- Closes the cylinder of a parallel gripper and passes air into it from the mounting plate below.
- Datum: centre of the mounting plate's flat face, z upward.
- Housing above: underside at z 4, 64 × 42 mm, with an oval cylinder mouth of 44.7 × 30.7 mm.
- The piston comes down until its 19 mm hub is at z 3; its rim stops at z 8.3. This end stop takes 650 N.
- M3 threads in the housing at x ±27.5, y −7.5 and 9. M4 screws pass through at x ±26, y ±16.
- Air: 2.5 mm passages at x ±19, y −15, sealed on both sides; the lower seal is in the mounting plate.
- 3 mm pins from below at x ±27, y 2.
- Switch slots in the housing at x ±3.2, y ±18.7 stay open at their lower ends.
- 6 bar, coolant, 400 a year.

Air pushes this plate off with 0.6 × 1,170 mm² = 702 N, or 176 N for each M3 screw, which is light. The harder task is height: the piston's hub must come down to z 3. So the plate has a 20 mm well, 5 mm deep, whose 3 mm floor rests on the mounting plate and is the piston's stop.

It is milled from 6061-T6 and hard anodised, as the hub strikes it at every empty closing. A spigot 4 mm high enters the cylinder with 0.06 mm a side. It fills the space under the piston's rim and carries a 2 mm wide groove for a 1.5 mm ring.

Screw heads are countersunk to keep the underside flat. The air passages have 6.3 × 1.2 mm ring seats on top. Notches 10.8 mm wide in both long edges keep the switch slots open. Screws and pins lie off the middle, so the plate fits only with its air passages in line.

The model, in CadQuery:

```python
"""Base plate."""

from math import radians, tan
import cadquery as cq

M3 = (3, 0.5)
M4 = (4, 0.7)
CLEAR = {M3: 3.4, M4: 4.5}
COUNTERSINK = {M3: 6.9, M4: 9.2}  # for ISO 10642 heads
GROOVE = {1: (1.35, 0.8), 1.5: (2, 1.2), 2: (2.65, 1.75)}  # O-ring cord: groove width, gland depth; the 2 mm rings slide, at 12 % squeeze
PLAY = 0.06
SLIP = 0.02
LEAD = 0.4
RING_LEAD = 0.35
AIR_D, PORT_RING, PORT_SEAT_D = 2.5, (3.5, 1.5), 6.3  # tool passages and their face seals, which their seats grip by 0.2
DOWEL_D = 3
BUSH_HEAD_L = 5
HUB_D, HUB_T, HUB_GAP = 19, 6.5, 0.5  # a piston is dished round the bush's head; its hub is the stop at both ends
END_GAP = 0.3
STROKE2, WEDGE2 = 8, 45
TRAVEL2 = STROKE2 / tan(radians(WEDGE2))
SHORT2 = 64
WIDE2 = 42
BASE2 = 4
LOW_BEVEL2 = 2
OVAL, SPIGOT2, RIM2_T = (44, 30), 4, 5.9
BASE2_SEAL, CEILING2 = BASE2 + SPIGOT2 / 2 - 0.1, BASE2 + SPIGOT2 + RIM2_T + 2 * END_GAP + TRAVEL2
PISTON2_Z = CEILING2 - TRAVEL2 - BUSH_HEAD_L - HUB_T
MOUNTS2 = [(x, y) for x in (-26, 26) for y in (-16, 16)]
FEEDS2 = [(-19, -15), (19, -15)]
NOTCH2 = (10.8, 4.5)
BASE2_SCREWS = [(x, y) for x in (-27.5, 27.5) for y in (-7.5, 9)]
DOWELS2 = [(-27, 2), (27, 2)]


def oval(inset=0.0):
    return OVAL[0] - 2 * inset, OVAL[1] - 2 * inset


HUB_WELL_D = HUB_D + 2 * HUB_GAP

width, gland = GROOVE[1.5]
# seen from below, x runs backwards; the hole patterns are symmetrical in x
under = cq.Workplane(cq.Plane(origin=(0, 0, 0), xDir=(-1, 0, 0), normal=(0, 0, -1)))
top = cq.Workplane("XY", origin=(0, 0, BASE2))

notches = (
    cq.Workplane("XY")
    .pushPoints([(0, -WIDE2 / 2), (0, WIDE2 / 2)])
    .rect(NOTCH2[0], 2 * NOTCH2[1])
    .extrude(BASE2)
    .edges("|Z")
    .fillet(2.1)
)
spigot = (
    cq.Workplane("XY", origin=(0, 0, BASE2))
    .slot2D(*oval(PLAY - RING_LEAD))
    .extrude(SPIGOT2)
    .faces(">Z")
    .edges()
    .chamfer(LEAD)
)
seal_groove = (
    cq.Workplane("XY", origin=(0, 0, BASE2_SEAL))
    .slot2D(*oval(-1))
    .slot2D(*oval(gland - RING_LEAD))
    .extrude(width / 2, both=True)
)
hub_well = (
    cq.Workplane("XY", origin=(0, 0, PISTON2_Z))
    .circle(HUB_WELL_D / 2)
    .extrude(BASE2 + SPIGOT2 - PISTON2_Z)
)

plate = (
    cq.Workplane("XY")
    .box(SHORT2, WIDE2, BASE2, centered=(True, True, False))
    .edges("|Z")
    .chamfer(LOW_BEVEL2)
    .cut(notches)
    .union(spigot)
    .cut(seal_groove)
    .cut(hub_well)
)
plate = (
    plate.copyWorkplane(under)
    .pushPoints(MOUNTS2)
    .hole(CLEAR[M4])
    .copyWorkplane(under)
    .pushPoints(BASE2_SCREWS)
    .cskHole(CLEAR[M3], COUNTERSINK[M3], 90)
    .copyWorkplane(under)
    .pushPoints(DOWELS2)
    .cskHole(DOWEL_D + SLIP, DOWEL_D + SLIP + 2 * 0.3, 90)
    .copyWorkplane(top)
    .pushPoints(FEEDS2)
    .cboreHole(AIR_D, PORT_SEAT_D, GROOVE[PORT_RING[1]][1])
)

result = plate
```
